- Front cover of an air cylinder, 100 bore, 1.0 MPa. Datum: the back face of the flange that carries it; y to the rear.
- Flange: 16 thick, 50 H7 hole, four M12 screws on 60 x 60 reaching 21.5 behind it.
- Piston rod, 30 diameter, on the axis. Bought bush 30 x 38 x 20; bought seal 30 x 38 x 5.6 with a scraper lip 2.5 long.
- Barrel: 110 outside, mouth at y 42, 105 bore for 7 mm, then M104 x 1.5 up to y 63. O-ring 101 x 2.
- The piston's bumper, a 72 x 48 ring, comes to y 63.
- Port for an R 1/2 taper fitting, pointing up. Any cover must fit any barrel with both ports up.
- The barrel pulls rearward with 7,850 N. Dusty surroundings.
- 300 a year.

Nearly every surface is round about the rod, so it is turned from 6061-T6 billet and anodised. A 49.96 mm spigot, 6 long, centres it in the flange, and the M12 holes are tapped 27 deep.

The seal sits ahead of the bush, lips toward the pressure, with its scraper ending flush with the spigot. Behind the bush a 44 mm recess takes the air. The bumper's bore is 48 mm, so it can't cover the recess. The port's passage is set 3.5 mm rearward, because straight down part of it would end on the metal round the bush.

A 104.9 mm land centres the barrel and an O-ring groove behind it seals the joint. Flats 100 mm across take the spanner. Port, screw holes and flats are cut with the cover screwed home in a keyed timing ring, so the thread always ends at the same angle.

CAD program (build123d, mm):

```python
"""Rod cover. z is the brief's y, from the flange's back face, and -y points up."""

import math
from build123d import *

SLIP = 0.04  # off a spigot in an H7 seat
LEAD = 1  # lead-in of seats, spigots and shaft ends
EDGE = 0.5  # lead-in of small holes and thin rings
DRILL_POINT = 140
THREADS = {5: (0.8, 4.2), 12: (1.75, 10.2), 14: (2, 12), 16: (2, 14), 18: (2.5, 15.5), 20: (2.5, 17.5)}  # ISO coarse: pitch, tap drill
RUN_OUT = 3  # pitches drilled past a blind thread
O_DEPTH = 1.6
O_WIDTH = 2.6
FLANGE_SCREW = 12
FLANGE_TAP = 27
COVER_SCREW_PITCH = (60, 60)
BARREL_D = 110
PORT_D = 20.955
PORT_DRILL_D = 18.6
PORT_SPOT_D, PORT_SPOT = 22, 1.2  # the mouth is sunk under the round outside, so that the first thread is whole
PORT_TAP, PORT_DRILL, PASSAGE_D, PASSAGE_DEPTH = 18, 23, 10, 35
FRONT_PASSAGE_OFFSET = 3.5  # it comes down behind the rod bush
SPIGOT_D, SPIGOT_L, COVER_L, COVER_END, FRONT_PORT_Y = 50, 6, 42, 62, 27
CASE_THREAD = 104
MOUTH_D = 105
LAND_D = 104.9
GASKET_Y = 45
AIR_RECESS_D = 44
BARREL_AF = 100
BARREL_FLAT_L = 20
ROD_CLEAR_D = 30.5
SEAL_GROOVE_D = 38
SEAL_GROOVE_Y = -3.5
SEAL_GROOVE_W = 6.5
SCRAPER_WAY_D = 34
ROD_BUSH_D, ROD_BUSH_Y, ROD_BUSH_L = 38, 5, 20  # ISO 2795, oil filled
LOW = (Align.CENTER, Align.CENTER, Align.MIN)
HIGH = (Align.CENTER, Align.CENTER, Align.MAX)
SIDES = (-1, 1)


def slope(degrees):
    return math.tan(math.radians(degrees))


def point_of(d):
    """Height of a drill's point."""
    return d / 2 / slope(DRILL_POINT / 2)


def pair(x, y=0):
    return [(side * x, y) for side in SIDES]


def half_section(*points):
    """Half the section of a round piece about Z, from (diameter, z) corners."""
    with BuildSketch(Plane.XZ) as section:
        Polygon(*[(d / 2, z) for d, z in points], align=None)
    return section.sketch


def drilled(d, depth, lead=EDGE):
    """A blind hole down from z = 0 that ends in the drill's point."""
    mouth = [(d + 2 * lead, 0), (d, -lead)] if lead else [(d, 0)]
    with BuildPart() as hole:
        revolve(half_section((0, 0), *mouth, (d, -depth), (0, -depth - point_of(d))), Axis.Z)
    return hole.part


def tapped(d, depth):
    """A blind coarse thread down from z = 0, with its tap drill's run-out."""
    pitch, core = THREADS[d]
    floor = depth + RUN_OUT * pitch
    with BuildPart() as hole:
        revolve(half_section((0, 0), (d + 2 * EDGE, 0), (d, -EDGE), (d, -depth), (core, -depth), (core, -floor), (0, -floor - point_of(core))), Axis.Z)
    return hole.part


def air_port(offset=0):
    """An Rp 1/2 port down from the cover's outside, and its passage into the air recess, offset to the rear."""
    with BuildPart() as port:
        add(drilled(PORT_SPOT_D, PORT_SPOT, lead=0))
        Cylinder(PORT_D / 2, PORT_TAP, align=HIGH)
        Cylinder(PORT_DRILL_D / 2, PORT_DRILL, align=HIGH)
        with Locations((0, offset)):
            Cylinder(PASSAGE_D / 2, PASSAGE_DEPTH, align=HIGH)
    return port.part


PORT_UP = dict(x_dir=(1, 0, 0), z_dir=(0, -1, 0))
GASKET_ROOT = MOUTH_D - 2 * O_DEPTH

spigot, recess_y = SPIGOT_D - SLIP, ROD_BUSH_Y + ROD_BUSH_L
with BuildPart() as cover:
    revolve(half_section((SCRAPER_WAY_D + 2 * EDGE, -SPIGOT_L), (spigot - 2 * LEAD, -SPIGOT_L), (spigot, LEAD - SPIGOT_L), (spigot, 0),
                         (BARREL_D - 2 * LEAD, 0), (BARREL_D, LEAD), (BARREL_D, COVER_L), (LAND_D, COVER_L), (LAND_D, GASKET_Y),
                         (GASKET_ROOT, GASKET_Y), (GASKET_ROOT, GASKET_Y + O_WIDTH), (CASE_THREAD, GASKET_Y + O_WIDTH), (CASE_THREAD, COVER_END - LEAD), (CASE_THREAD - 2 * LEAD, COVER_END),
                         (AIR_RECESS_D + 2 * LEAD, COVER_END), (AIR_RECESS_D, COVER_END - LEAD), (AIR_RECESS_D, recess_y),
                         (ROD_BUSH_D + 2 * EDGE, recess_y), (ROD_BUSH_D, recess_y - EDGE), (ROD_BUSH_D, ROD_BUSH_Y),
                         (ROD_CLEAR_D, ROD_BUSH_Y), (ROD_CLEAR_D, SEAL_GROOVE_Y), (SCRAPER_WAY_D, SEAL_GROOVE_Y), (SCRAPER_WAY_D, EDGE - SPIGOT_L)), Axis.Z)
    with Locations((0, 0, SEAL_GROOVE_Y)):
        Cylinder(SEAL_GROOVE_D / 2, SEAL_GROOVE_W, align=LOW, mode=Mode.SUBTRACT)
    with Locations(*pair((BARREL_AF + BARREL_D) / 2)):
        Box(BARREL_D, BARREL_D, BARREL_FLAT_L, align=LOW, mode=Mode.SUBTRACT)
    with Locations(Plane.XY.rotated((0, 180, 0))):
        with GridLocations(*COVER_SCREW_PITCH, 2, 2):
            add(tapped(FLANGE_SCREW, FLANGE_TAP), mode=Mode.SUBTRACT)
    with Locations(Plane((0, -BARREL_D / 2, FRONT_PORT_Y), **PORT_UP)):
        add(air_port(FRONT_PASSAGE_OFFSET), mode=Mode.SUBTRACT)

result = cover.part
```
